Gloved fingers turn this knob to work a vacuum valve with up to 0.3 N m, then pull the loosened valve out with up to 30 N. It must keep spills off everything beneath it.

It goes on from above over a polypropylene sleeve. Heights are from the knob's lower rim:
- Sleeve: 24 mm across, tapering from 7 up to 23.5 mm at its flat end at 25. A ridge 24.8 mm wide at 4 slopes back to 24 mm at 3.6 and 7.
- Eight keys on it, from 2 to 16, the first at 34.5°: 4.65 mm wide at 2, 4.75 at 4 and 4.5 at 16, reaching radius 12.75, 12.8 and 12.4 mm.
- On the sleeve's end lies a 12 mm spring clip that must not slip off sideways. It sits on a 9 mm piston head, which reaches 29.1; the knob turns around both.

Stay within 45 mm diameter for finger room. Wiped with ethanol, steamed at 121 °C. Quantity: 1,000 a year.

A closed shell sheds spills, and polypropylene takes the steam and the flexing of a snap. It is injection-moulded with a straight pull and gated in the top.

The outside tapers from 30 mm at the rim to 25 mm at the top, 36.5 mm up, which also frees it from the mould. At 30 mm, 0.3 N m asks 10 N of each of two fingers. Eight shallow flutes give grip.

Between the flutes, eight pockets open at the rim. They take the sleeve's keys, and thin a skirt that would be 2.9 mm thick there to 1 mm, against sink marks. The ribs left between them carry the snap recess. It is 0.4 mm deep and sloped both ways, so it strips off the core; the 45° side holds the pull. The holding force is still to be tested.

Under the 1.8 mm top a ring, 13 mm inside, reaches down to the sleeve's end. It stands 0.5 mm outside the clip, so the clip cannot leave its groove.

The part in FreeCAD (millimetres):

```python
"""Knob."""

import math

import FreeCAD as App
import Part
from FreeCAD import Vector

KNOB_H = 36.5
SKIRT_R, TOP_R, TOP_ROUND = 15, 12.5, 1
FLUTES, FIRST_FLUTE, FLUTE_R, FLUTE_DEPTHS = 8, 12, 5, (0.6, 0.2)
POCKET_MOUTH = (0, 14, 5)  # between the ribs: height, outer radius, width
POCKET_END = (22, 12.3, 4.6)
POCKET_ROUND = 0.3
SIDE_WALL, TOP_WALL, FIT = 1.5, 1.8, 0.05  # the ribs stand FIT off the sleeve
KEEPER_R, KEEPER_T, KEEPER_DRAFT = 6.5, 0.8, 0.15  # a ring under the top lands on the sleeve and shuts the clip in
TOP_H = KNOB_H - TOP_WALL
SLEEVE_R = 12
ENTRY_R = 10.5
SLEEVE_TOP_R = 11.75
SLEEVE_H = 25
BARB, BARB_H, BARB_L = 0.4, 4, 3  # snaps behind the knob's ribs; sloped both ways, to strip from the mould
SLEEVE_WALL = [(SLEEVE_R, BARB_H - BARB), (SLEEVE_R + BARB, BARB_H), (SLEEVE_R, BARB_H + BARB_L)]
KNOB_OUTSIDE = [(SKIRT_R, 0), (TOP_R, KNOB_H, TOP_ROUND)]
KNOB_INSIDE = [(SLEEVE_R + 2 * FIT, 0), *[(r + FIT, height) for r, height in SLEEVE_WALL], (SLEEVE_TOP_R + FIT, SLEEVE_H),
               (TOP_R - SIDE_WALL, TOP_H, 1), (KEEPER_R + KEEPER_T + KEEPER_DRAFT, TOP_H, 0.5), (KEEPER_R + KEEPER_T, SLEEVE_H),
               (KEEPER_R, SLEEVE_H), (KEEPER_R - KEEPER_DRAFT, TOP_H, 0.5)]
AXIS = Vector(0, 0, 1)


def half_section(corners):
    """The face in the XZ plane between the axis and a line of corners."""
    points = [Vector(0, 0, corners[0][1]), *[Vector(corner[0], 0, corner[1]) for corner in corners],
              Vector(0, 0, corners[-1][1])]
    edges = []
    start = points[0]
    for i, corner in enumerate(corners, 1):
        point = points[i]
        if len(corner) == 3:
            radius = corner[2]
            back = (points[i - 1] - point).normalize()
            ahead = (points[i + 1] - point).normalize()
            half = back.getAngle(ahead) / 2
            reach = radius / math.tan(half)
            first, last = point + back * reach, point + ahead * reach
            middle = point + (back + ahead).normalize() * (radius / math.sin(half) - radius)
            edges.append(Part.LineSegment(start, first).toShape())
            edges.append(Part.Arc(first, middle, last).toShape())
            start = last
        else:
            edges.append(Part.LineSegment(start, point).toShape())
            start = point
    edges.append(Part.LineSegment(start, points[-1]).toShape())
    edges.append(Part.LineSegment(points[-1], points[0]).toShape())
    return Part.Face(Part.Wire(edges))


def spline_outline(height, outer, width):
    """The outline of a bar at one height, its two outer corners rounded."""
    side = width / 2
    y = side - POCKET_ROUND
    x = math.sqrt((outer - POCKET_ROUND) ** 2 - y ** 2)
    turn = math.atan2(y, x)  # where the round meets the outer arc
    middle = (turn + math.pi / 2) / 2
    mid_x, mid_y = x + POCKET_ROUND * math.cos(middle), y + POCKET_ROUND * math.sin(middle)
    arc_x, arc_y = outer * math.cos(turn), outer * math.sin(turn)
    a, b = Vector(ENTRY_R, -side, height), Vector(x, -side, height)
    c, d = Vector(arc_x, -arc_y, height), Vector(arc_x, arc_y, height)
    e, f = Vector(x, side, height), Vector(ENTRY_R, side, height)
    return Part.Wire([
        Part.LineSegment(a, b).toShape(),
        Part.Arc(b, Vector(mid_x, -mid_y, height), c).toShape(),
        Part.Arc(c, Vector(outer, 0, height), d).toShape(),
        Part.Arc(d, Vector(mid_x, mid_y, height), e).toShape(),
        Part.LineSegment(e, f).toShape(),
        Part.LineSegment(f, a).toShape(),
    ])


def splines(sections):
    """A ring of tapered bars, one between each two flutes: the knob's pockets."""
    bar = Part.makeLoft([spline_outline(*section) for section in sections], True, True)
    return [bar.rotated(Vector(), AXIS, FIRST_FLUTE + 360 * (i + 0.5) / FLUTES) for i in range(FLUTES)]


pockets = splines([POCKET_MOUTH, POCKET_END])
flute = Part.makeLoft([Part.Wire(Part.makeCircle(FLUTE_R, Vector(r - depth + FLUTE_R, 0, height)))
                       for height, r, depth in zip((0, KNOB_H), (SKIRT_R, TOP_R), FLUTE_DEPTHS)], True)
flutes = [flute.rotated(Vector(), AXIS, FIRST_FLUTE + 360 * i / FLUTES) for i in range(FLUTES)]

# turned so that the seam of the outside falls in a flute
knob = half_section(KNOB_OUTSIDE).revolve(Vector(), AXIS, 360).rotated(Vector(), AXIS, FIRST_FLUTE)
knob = knob.cut(flutes)
knob = knob.cut(half_section(KNOB_INSIDE).revolve(Vector(), AXIS, 360))
knob = knob.cut(pockets)

result = knob
Part.show(result)
```
